The front half of an RJ45 jack takes the plug and holds the door, contacts and board. Sizes in mm, back from its face and up from its underside.

- Panel: front 15.4 x 17.8; stops 2.5 back, outside the middle 11 and above 16.4; latches 13 back.
- Plug: 11.7 wide, floor 6.45 up, body stopped 8.6 back.
- Door: 11.2 wide; axis 2.45 back, 15.03 up; pivot holes 2.05 x 2.2, longer along the door, floors 3.58 left and 4.83 right of centre. Shut, it rests behind the floor's edge, 2.8 back. Open, its ledge 9.5 back, 16.0 to 16.8 up, pulls forward with 50 N.
- Spring: 0.2 wire, anchored in the front of the left pivot.
- Contact tips: eight, pitch 1.02, pressing up at 8.7, 11.9 back.
- Sled: 12.1 wide, 1.5 to 6.5 up, from behind.
- Board: 13.3 wide, front 13 back, side notches R0.75 at 9.5 up.
- Rear housing: neck 13.45 wide; barbs 2.8 high at 4 and 12.5 up, faces 18 back.
- V-0; 500,000 a year.

Flame rating, snap joints and the volume point to moulded V-0 polycarbonate. The cavity forms the outside and the mouth, a rear core the bay, and two slides the snap windows.

The door turns on bosses of 1.85, which leaves 0.2 of play, and 0.35 along the door. The left boss is long and has a 0.3 slot for the spring's wire. Two slots in the roof, 3.2 deep, let the side walls spread as the door snaps in.

A block 1.2 thick hangs from the roof with its rear face 9.4 back, 0.1 ahead of the door's ledge. The long pivot holes let the open door come 0.25 forward, so the block takes the pull before the bosses do. The pull shears it at 50 / (1.2 x 11.9) = 3.5 MPa. Its middle reaches lower, to 15.7 up, for more overlap.

Two buffers in the lower corners stop the plug. The comb's slots are 0.65 wide and flare to 0.8 at the rear, so they lead the contact tips in.

Two ears, 1.15 thick, carry four windows for the barbs. Half-round keys of radius 0.6 locate the board.

CAD program (CadQuery, mm):

```python
"""Front housing."""

import cadquery as cq
from math import radians, tan

DRAFT = 0.5
SLOPE = tan(radians(DRAFT))
REAR, FRONT = 1, -1
MOUTH_W = 12.04  # narrows to 11.89 at the plug's nose, with 0.5 degree of draft for the standard's 0.25
PLUG_ROOM_H, PLUG_ROOM_L, CATCH_Y = 6.83, 6.2, 2.4  # the catch is on the open door; the room behind it allows for the pivots' play
PITCH = 1.02
PIN_X = {pin: (4.5 - pin) * PITCH for pin in range(1, 9)}
BODY_W, BODY_H, BODY_L = 15.8, 18, 13
FACE_W, FACE_Z = 15.4, (BODY_L * SLOPE, BODY_H - BODY_L * SLOPE)
FLOOR, ROOF, LEAD_IN = 6.45, FACE_Z[1] - 1, 0.75
TONGUE_W, NOTCH_Z, NOTCH_L, RELIEF_L = 11, 16.4, 2.5, 3.2
RIB_W, RIB_Z, RIB_H = 13.7, (5.2, 5.7), 0.25
RECESS_W, RECESS_Z, RECESS_L = 5.6, (1.7, 3.3), 1.2
COMB_Y, COMB_SLOT, COMB_MOUTH = (11.2, 12.25), 0.65, 0.8
COMB_Z = (7.45, 8.7, 11.4)  # tips of its teeth, their roots, its top
CREST_Y, CREST_Z = (11.55, 12.6), (9.8, 12.4)  # the wall above the comb
FRONT_WALL, SHELF_L, SHELF_Z = 2.25, 2.8, 5.25  # the mouth's floor is a shelf over the sled
BAY_W, BAY_Z = 12.4, (1.4, 6.65)  # the sled's bay
BLOCK_Y, BLOCK_Z = (8.2, 9.4), 16.1  # retention block, which takes a pull on the plug
KEEL_W, KEEL_Z = 6.4, 15.7  # its deeper middle
BUFFER_W, BUFFER_Z = 1.7, 7.9  # two buffers stop the plug's lower corners and take a push
EAR_T, EAR_END, EAR_DROP = 1.15, 19.5, 1.2
WINDOW_Y, WINDOW_H, WINDOW_Z = (15.8, 18), 3.4, (4, 12.5)  # two snap windows a side, centred at each z
KEY_Z = 9.5
KEY_R = 0.6
RAIL = 1.75
PIVOT_Y, PIVOT_Z = 2.45, FLOOR + PLUG_ROOM_H + RAIL
BOSS_D = 1.85
BOSS_SLOT = 0.3
BOSS_TIPS = (-3.7, 4.95)  # x, left and right
CATCH_AT = CATCH_Y - PIVOT_Y
STOP_AT = CATCH_AT + PLUG_ROOM_L
WIRE = 0.2
COIL_X = -5.88
CROSS_TIP = -0.35
BOARD_W = 13.3
BOARD_T = 1.6


def across(y, width, zs, xs=(0,), way=REAR, radius=0):
    """Rectangles across the jack at y, one about each x, that extrude toward its rear or its front."""
    sketch = cq.Sketch().push([(-way * x, sum(zs) / 2) for x in xs]).rect(width, zs[1] - zs[0]).reset()
    if radius:
        sketch = sketch.vertices().fillet(radius).reset()
    return cq.Workplane(cq.Plane((0, y, 0), (-way, 0, 0), (0, way, 0))).placeSketch(sketch)


def both(x):
    return -x, x


def about(middle, size):
    return middle - size / 2, middle + size / 2


def rear_core():
    """The room in the front housing that opens to the rear."""
    lane_z = about(PIVOT_Z, BOSS_D + 0.25)
    return (
        across(BODY_L, BAY_W, BAY_Z, way=FRONT).extrude(BODY_L - SHELF_L, taper=DRAFT)
        .union(across(SHELF_L, BAY_W - 0.2, (BAY_Z[0] + 0.1, SHELF_Z), way=FRONT).extrude(SHELF_L - FRONT_WALL))
        .union(across(BODY_L, BAY_W - 0.1, (BAY_Z[1] - 1, CREST_Z[1] + 1), way=FRONT).extrude(BODY_L - CREST_Y[1]))
        .union(across(BODY_L, BAY_W - 0.1, (BAY_Z[1] - 1, CREST_Z[0]), way=FRONT).extrude(BODY_L - COMB_Y[1]))
        .union(across(BODY_L, BAY_W - 0.1, (CREST_Z[1], ROOF - 0.04), way=FRONT).extrude(BODY_L - BLOCK_Y[1], taper=DRAFT))
        # Lanes from which the backs of the pivot bosses are moulded
        .union(across(BODY_L, 2.8, lane_z, both(BAY_W / 2 - 1.4), FRONT).extrude(BODY_L - PIVOT_Y, taper=DRAFT))
        # The comb's slots flare toward the rear, and lead the contacts in
        .union(
            across(COMB_Y[1], COMB_MOUTH, (BAY_Z[1] - 1, COMB_Z[1] + (COMB_MOUTH - COMB_SLOT) / 2), PIN_X.values(), FRONT)
            .extrude(0.3, taper=14)
        )
    )


def snap_windows():
    return (
        cq.Workplane("YZ")
        .pushPoints([(sum(WINDOW_Y) / 2, z) for z in WINDOW_Z])
        .rect(WINDOW_Y[1] - WINDOW_Y[0], WINDOW_H)
        .extrude(BODY_W, both=True)
        .edges("|X")
        .fillet(0.3)
    )


ear_x, ear_l = (BODY_W - EAR_T) / 2, EAR_END - BODY_L
flare = (BODY_W - FACE_W) / 2
housing = (
    cq.Workplane("XY")
    .wedge(
        FACE_W, BODY_L, FACE_Z[1] - FACE_Z[0],
        -flare, -FACE_Z[0], FACE_W + flare, BODY_H - FACE_Z[0],
        centered=(True, False, False),
    )
    .translate((0, 0, FACE_Z[0]))
)

# Mouth, corner notches, and the relief slots that let the walls spread over the door
slot_x = (MOUTH_W + TONGUE_W) / 4
housing = (
    housing
    .cut(across(0, MOUTH_W, (FLOOR - SHELF_L * SLOPE, ROOF)).extrude(CREST_Y[0], taper=DRAFT))
    .cut(across(0, 3, (NOTCH_Z, BODY_H + 1), both(TONGUE_W / 2 + 1.5)).extrude(NOTCH_L, taper=DRAFT))
    .cut(across(0, (MOUTH_W - TONGUE_W) / 2, (NOTCH_Z, BODY_H + 1), both(slot_x)).extrude(RELIEF_L, taper=DRAFT))
)
rim = cq.selectors.BoxSelector(
    (-MOUTH_W / 2 - 0.1, -0.01, FLOOR - 1), (MOUTH_W / 2 + 0.1, 0.01, NOTCH_Z - 1)
)
housing = housing.edges(rim).fillet(LEAD_IN)
housing = housing.edges("|X").edges(cq.selectors.NearestToPointSelector((0, 0, ROOF))).chamfer(0.15)

# Rib and recess on the face
housing = (
    housing
    .union(across(0, RIB_W, RIB_Z, way=FRONT, radius=0.2).extrude(RIB_H))
    .cut(across(0, RECESS_W, RECESS_Z, radius=0.35).extrude(RECESS_L, taper=DRAFT))
)

# Comb that guides the contacts' tips, the buffers, and the retention block
housing = (
    housing
    .union(across(COMB_Y[0], BAY_W, (FLOOR, COMB_Z[2])).extrude(CREST_Y[0] - COMB_Y[0]))
    .union(across(BLOCK_Y[0], BAY_W, (BLOCK_Z, ROOF)).extrude(BLOCK_Y[1] - BLOCK_Y[0]))
    .union(across(BLOCK_Y[0], KEEL_W, (KEEL_Z, ROOF)).extrude(BLOCK_Y[1] - BLOCK_Y[0]))
    .union(
        across(PIVOT_Y + STOP_AT, BUFFER_W, (FLOOR, BUFFER_Z), both((BAY_W - BUFFER_W) / 2))
        .extrude(COMB_Y[0] - PIVOT_Y - STOP_AT)
    )
    .cut(rear_core())
    .cut(across(COMB_Y[0], COMB_SLOT, (FLOOR, COMB_Z[1]), PIN_X.values()).extrude(COMB_Y[1] - COMB_Y[0]))
    .cut(across(COMB_Y[0], 7 * PITCH, (FLOOR, COMB_Z[0])).extrude(COMB_Y[1] - COMB_Y[0]))
)

# Pivot bosses; the long one is slotted for the spring's cross leg
for tip, wall in zip(BOSS_TIPS, both(BAY_W / 2)):
    boss = cq.Workplane("YZ", origin=(tip, PIVOT_Y, PIVOT_Z)).circle(BOSS_D / 2).extrude(wall - tip)
    housing = housing.union(boss)
housing = housing.edges("%CIRCLE").filter(lambda e: round(e.Center().x, 3) in BOSS_TIPS).chamfer(0.1)
slot = across(PIVOT_Y + CROSS_TIP + 0.05, 3, about(PIVOT_Z, BOSS_SLOT), [COIL_X - WIRE / 2 - 0.03 + 1.5], FRONT)
housing = housing.cut(slot.extrude(BOSS_D / 2))

# Ears with snap windows, and keys for the board
slant = [(BODY_L, BODY_H), (EAR_END, BODY_H - EAR_DROP), (EAR_END, BODY_H)]
keys = (
    cq.Workplane("XZ", origin=(0, BODY_L, 0))
    .pushPoints([(x, KEY_Z) for x in both(BOARD_W / 2 + 0.1)])
    .circle(KEY_R)
    .extrude(0.2 - BOARD_T)
)
housing = (
    housing
    .union(across(BODY_L, EAR_T, (0, BODY_H), both(ear_x)).extrude(ear_l, taper=DRAFT))
    .cut(cq.Workplane("YZ").polyline(slant).close().extrude(BODY_W, both=True))
    .cut(snap_windows())
    .union(keys)
)

result = housing
```
